Two of these springs, crown to crown outward, carry a child's jumping boot; the same piece must serve above and below, so 80,000 are needed a year. Take as datum the middle of the plane between the two. An elastic tie holds the tips in round sockets for 6.4 mm, centred 121.5 mm out and 6 mm up while the tie is free, each with a web 9.6 mm wide in its middle. The spring's tips are moulded 124 mm out, so the tie is 2.5 mm short at each end and draws the tips of both springs inward with 70 N, 35 N on each spring. The boot's seat, of 152 mm radius, bears on the crown 72 mm up, over about 54 mm of length. Barrels of 8 mm pass through at ±19 mm, with 18 mm washers seated 64.5 mm up. A clamp with an opening 60 mm wide sits 28.5 degrees to each side. At 900 N each spring is 11 mm flatter, its tips have moved out about 5 mm and the tie pulls each inward with 675 N; full travel is 42 mm. Use is outdoors, up to 35 °C.

The spring must flatten by 42 mm over and over without cracking, which asks for strain rather than stiffness. Hard TPU of 75 Shore D, injection moulded, gives that.

Beside the screws the moment at 900 N is 450 × 110 − 675 × 49 = 16.4 N·m. The section there has a modulus of about 730 mm³, so it sees about 22 MPa, under the 30 MPa or so where this TPU levels off. Two solid rails carry this. They are 10.5 mm deep at the crown and 9 mm at 40 degrees, so that the limbs don't buckle, and thin to a 3.9 mm neck. Between them a channel leaves a 4.5 mm web and runs out toward the tips.

Each tip ends in a 6.4 mm bead that rocks in its socket, with a 10.6 mm notch for the web. Raised 14 mm bosses seat the washers round 8.2 mm holes. Small spurs keep the clamps from creeping inward.

The model, in CadQuery:

```python
"""Arch."""

from math import asin, cos, degrees, hypot, radians, sin, sqrt, tan
import cadquery as cq

ARCH_R, ARCH_RISE, CROWN_T, NECK_T, WEB_T = 152, 72, 10.5, 3.9, 4.5
LIMB_T, LIMB_ANGLE = 9, 40  # the solid rails stay deep far down the limbs, which keeps these from buckling
FLOOR_R = 140  # the channel's floor curves more than the arch, so the channel runs out toward the tips
ARCH_W, TIP_W, CHANNEL_W, CHANNEL_END, BRIDGE_L, BRIDGE_FACE = 65, 50, 29.5, 108, 25, 66.8
TIP_X, BEAD_Z, BEAD_D = 124, 6, 6.4
NOTCH_W, NOTCH_X = 10, 118  # the web in the tie's socket lies in this notch
SCREW_X, ARCH_HOLE, SEAT_D, SEAT_Z = 19, 8.2, 14, 64.5
SPUR_X, SPUR_Y, SPUR_H, RECESS_X = 62, 21.5, 6.5, (66, 77)
ARCH_AXIS = ARCH_RISE - ARCH_R


def block(x0, x1, width, z0, z1, draft=0):
    """A block that narrows from z0 to z1."""
    return cq.Workplane("XY", origin=((x0 + x1) / 2, 0, z0)).rect(x1 - x0, width).extrude(z1 - z0, taper=draft)


def cone(r0, r1, z0, z1, x=0, y=0):
    """An upright cone with radius r0 at z0 and r1 at z1."""
    return cq.Workplane(obj=cq.Solid.makeCone(r0, r1, z1 - z0, cq.Vector(x, y, z0)))


def drum(radius, axis=ARCH_AXIS, half=60):
    """A cylinder along y, about the axis of the arch unless another height is given."""
    return cq.Workplane("XZ", origin=(0, half, axis)).circle(radius).extrude(2 * half)


def channel_floor():
    """All that lies inside the floor of the arch's channel."""
    return drum(FLOOR_R, ARCH_RISE - WEB_T - FLOOR_R)


def on_arch(radius, angle):
    return radius * sin(radians(angle)), ARCH_AXIS + radius * cos(radians(angle))


def waisted(middle, end, reach, z0, z1, draft):
    """A plan that narrows from its middle to its ends, and by the draft from z0 to z1."""
    plans = []
    for z in (z0, z1):
        less = abs(z - z0) * tan(radians(draft))
        x, y, waist = reach - less, end / 2 - less, middle / 2 - less
        plans.append(
            cq.Workplane("XY", origin=(0, 0, z))
            .moveTo(-x, -y)
            .threePointArc((0, -waist), (x, -y))
            .lineTo(x, y)
            .threePointArc((0, waist), (-x, y))
            .close()
            .val()
        )
    return cq.Workplane(obj=cq.Solid.makeLoft(plans))


def leaf(half=40):
    """The side outline of an arch: thick over crown and limbs, thin at the necks, with a bead at each tip."""
    angle = degrees(asin(TIP_X / hypot(TIP_X, BEAD_Z - ARCH_AXIS)))
    side = cq.Workplane("XZ", origin=(0, half, 0))
    inner = (
        side.moveTo(*on_arch(ARCH_R - LIMB_T, -LIMB_ANGLE))
        .threePointArc((0, ARCH_RISE - CROWN_T), on_arch(ARCH_R - LIMB_T, LIMB_ANGLE))
        .tangentArcPoint(on_arch(ARCH_R - NECK_T, angle), relative=False)
    )
    taper = inner.val().positionAt(0.5)  # the other limb tapers through the mirrored point
    outline = (
        inner.lineTo(*on_arch(ARCH_R, angle))
        .threePointArc((0, ARCH_RISE), on_arch(ARCH_R, -angle))
        .lineTo(*on_arch(ARCH_R - NECK_T, -angle))
        .threePointArc((-taper.x, taper.z), on_arch(ARCH_R - LIMB_T, -LIMB_ANGLE))
        .close()
        .extrude(2 * half)
    )
    beads = (
        cq.Workplane("XZ", origin=(0, half, 0))
        .pushPoints([(-TIP_X, BEAD_Z), (TIP_X, BEAD_Z)])
        .circle(BEAD_D / 2)
        .extrude(2 * half)
    )
    return outline.union(beads)


def make_arch():  # hard TPU, 75 Shore D, flexural modulus 1200 MPa, which bends through the whole stroke without cracking
    hollows = waisted(CHANNEL_W + 4, CHANNEL_W - 4, CHANNEL_END, 15, ARCH_RISE, 2)
    hollows = hollows.cut(block(-SCREW_X, SCREW_X, ARCH_W, 0, ARCH_RISE))
    for x in (-SCREW_X, SCREW_X):  # the channel ends round each screw, so that the rails are widest at the crown
        hollows = hollows.union(cone(CHANNEL_W / 2 + 0.5, CHANNEL_W / 2, ARCH_RISE - 14, ARCH_RISE, x))
    hollows = hollows.intersect(channel_floor())
    hollows = hollows.cut(block(-BRIDGE_L / 2, BRIDGE_L / 2, CHANNEL_W, ARCH_RISE, BRIDGE_FACE, 3))

    arch = leaf().intersect(waisted(ARCH_W, TIP_W, TIP_X + 6, ARCH_RISE + 1, 0, 0.8))
    spur_top = ARCH_AXIS + sqrt((ARCH_R - CROWN_T / 2) ** 2 - SPUR_X ** 2)
    for x in (-SPUR_X, SPUR_X):
        for y in (-SPUR_Y, SPUR_Y):  # spurs keep the clamps from creeping inward
            arch = arch.union(cone(0.6, 2, spur_top - SPUR_H - 3, spur_top, x, y))
    arch = arch.cut(hollows)

    # round dimple with a pip, in the bridge
    dimple_z = ARCH_RISE - WEB_T
    arch = arch.cut(cone(10.6, 10, dimple_z - CROWN_T, dimple_z))
    arch = arch.union(cone(5, 5.5, dimple_z - 0.6, dimple_z))

    for x in (-SCREW_X, SCREW_X):
        arch = arch.union(cone(SEAT_D / 2, SEAT_D / 2 + 0.1, SEAT_Z, SEAT_Z + 4, x))
    arch = arch.cut(
        cq.Workplane("XY", origin=(0, 0, SEAT_Z - 10))
        .pushPoints([(-SCREW_X, 0), (SCREW_X, 0)])
        .circle(ARCH_HOLE / 2)
        .extrude(20)
    )

    notch = block(NOTCH_X, TIP_X + 8, NOTCH_W + 0.6, 0, 20, 1)
    recess = block(*RECESS_X, 5, 60, 40, 2).cut(drum(ARCH_R - 0.7))
    for angle in (0, 180):
        arch = arch.cut(notch.rotate((0, 0, 0), (0, 0, 1), angle))
        arch = arch.cut(recess.rotate((0, 0, 0), (0, 0, 1), angle))
    return arch


result = make_arch()
```
